A red guard bar runs across the front of a placement machine to keep operators off the tape reels. The bar is 22 mm round and 1,142 mm between its side arms, and the nearest reel is only 8.6 mm behind it. Pushed at mid-span with 500 N, it would bend 6.4 mm. It needs a prop near the middle.

Requirements:
- Reach from the bar to the front face of a steel plate, square to both; that face is 400 mm from the bar's axis.
- Carry the 500 N push lengthwise.
- Bar and plate are both mild steel and are painted afterwards.
- Stay within a 150 mm wide gap between two rows of reels.
- 200 a year, indoors.

The load runs straight along the prop, so very little steel is needed. A 22 × 2 mm tube has 126 mm² and carries 500 N at 4 MPa. The outside matches the bar, so the two meet at full width, and the tube weighs 0.4 kg where a solid bar would weigh 1.2 kg.

It is S235, like its neighbours, so it welds to both and takes the same paint. The tube is sawn to 395 mm. One end stays square and sits flat on the plate. The other is coped to an 11 mm radius, so that it wraps the bar and leaves an even seam; the cope's tips are left blunt, 5 mm from the bar's axis. With sawing and one cope the part needs no tooling.

CAD program (build123d, mm):

```python
"""Guard strut."""

from build123d import *

FRONT = (0, -1, 0)
BACK = (0, 1, 0)
RIGHT = (1, 0, 0)


def seats(way, x, y, z):
    """A grid of places on a face that looks along way; each of x, y, z is one number or several."""
    xs, ys, zs = (v if isinstance(v, (list, tuple)) else [v] for v in (x, y, z))
    across = (0, 1, 0) if way[0] else (1, 0, 0)
    return [Plane((a, b, c), across, way).location for a in xs for b in ys for c in zs]


TABLE_Y = (-50, 200)
GUARD_D = 22
GUARD_WALL = 2
GUARD_Y = -454
STRUT_TAB_T = 4
LOW, HIGH = (Align.CENTER, Align.CENTER, Align.MIN), (Align.CENTER, Align.CENTER, Align.MAX)
CUT = Mode.SUBTRACT


def boss(places, d, height):
    with Locations(*places):
        Cylinder(d / 2, height, align=LOW)


def drill(places, d, depth):
    with Locations(*places):
        Cylinder(d / 2, depth, align=HIGH, mode=CUT)


with BuildPart() as strut:
    boss(seats(BACK, 0, 5, 0), GUARD_D, TABLE_Y[0] - STRUT_TAB_T - GUARD_Y - 5)
    drill(seats(FRONT, 0, 0, 0), GUARD_D - 2 * GUARD_WALL, -GUARD_Y)
    drill(seats(RIGHT, GUARD_D, 0, 0), GUARD_D, 2 * GUARD_D)  # coped to the rail

result = strut.part
```
